- Stiffens the open foot of a robot's lamp tower and guides the tower onto its pillars.
- Datum: the tower's bottom edge, at its centre.
- Tower shell: welded steel, 1.5 mm thick, 374 x 340 mm outside, corners R55. The flange sits inside it for good, flush with the bottom.
- Eight pillar spigots, 10 mm in diameter, pass up through it at (±75, ±153) and (±170, ±60) mm.
- It presses on a plastic cover with a 300 x 266 mm opening, backed by a foam gasket.
- An M4 self-clinching earth stud at (0, 153), pressed in from below with its head flush. The coat is masked under its washer, on top.
- Side push on the tower: 70 N, 930 mm up, shared with a second frame 75 mm above.
- Wiring in the middle 220 x 220 mm is reached through the foot.
- 100 a year.

A flat frame does all of this: 3 mm S235, laser-cut, then welded and coated with the tower. Outside it measures 370.8 x 336.8 mm, 0.1 mm clear of the shell all round, so the shell can be clamped round it before welding.

The frame is 28 mm wide. That puts the spigot holes near the middle of the metal, with at least 7 mm left on their inner side, and gives a broad face to press on the cover. The opening of 315 x 281 mm leaves the wiring in easy reach.

The holes are 10.5 mm for 10 mm spigots. With eight to meet at once on a welded tower, 0.25 mm all round lets it slide down without jamming, yet holds the foot in place against a push. The earth stud has its own 4 mm hole in the middle of the rear side.

CAD program (build123d, mm):

```python
"""Foot flange. Its holes slide over the pillars' spigots."""

from build123d import *

SIDES = (1, -1)  # the robot's left (+x) and right; its front is -y
WELD_GAP = 0.1  # the tower's shell is clamped round the flange before its own seam is welded
CORNER = 55
SKIN = 1.5
SPIGOT_D = 10
SPIGOT_HOLE = SPIGOT_D + 0.5
TOWER_W = 374
TOWER_L = 340
FLANGE_T, FLANGE_W = 3, 28


def both(*points):
    """The points and their mirror images across the middle plane."""
    return [(side * x, y) for x, y in points for side in SIDES]


UPPER_PILLARS = both((75, -153), (170, -60), (170, 60), (75, 153))
TOWER_EARTH = (0, 153)


def rounded(w, l, r, inset=0):
    with BuildSketch() as outline:
        RectangleRounded(w - 2 * inset, l - 2 * inset, r - inset)
    return outline.sketch


def tower_plan(inset):
    return rounded(TOWER_W, TOWER_L, CORNER, inset)


def hoop(width):
    """A flat frame that is welded inside the tower."""
    with BuildSketch() as outline:
        add(tower_plan(SKIN + WELD_GAP))
        add(tower_plan(SKIN + width), mode=Mode.SUBTRACT)
    return outline.sketch


with BuildPart() as flange:
    extrude(hoop(FLANGE_W), FLANGE_T)
    with Locations(*UPPER_PILLARS):
        Hole(SPIGOT_HOLE / 2)
    with Locations(TOWER_EARTH):
        Hole(2)

result = flange.part
```
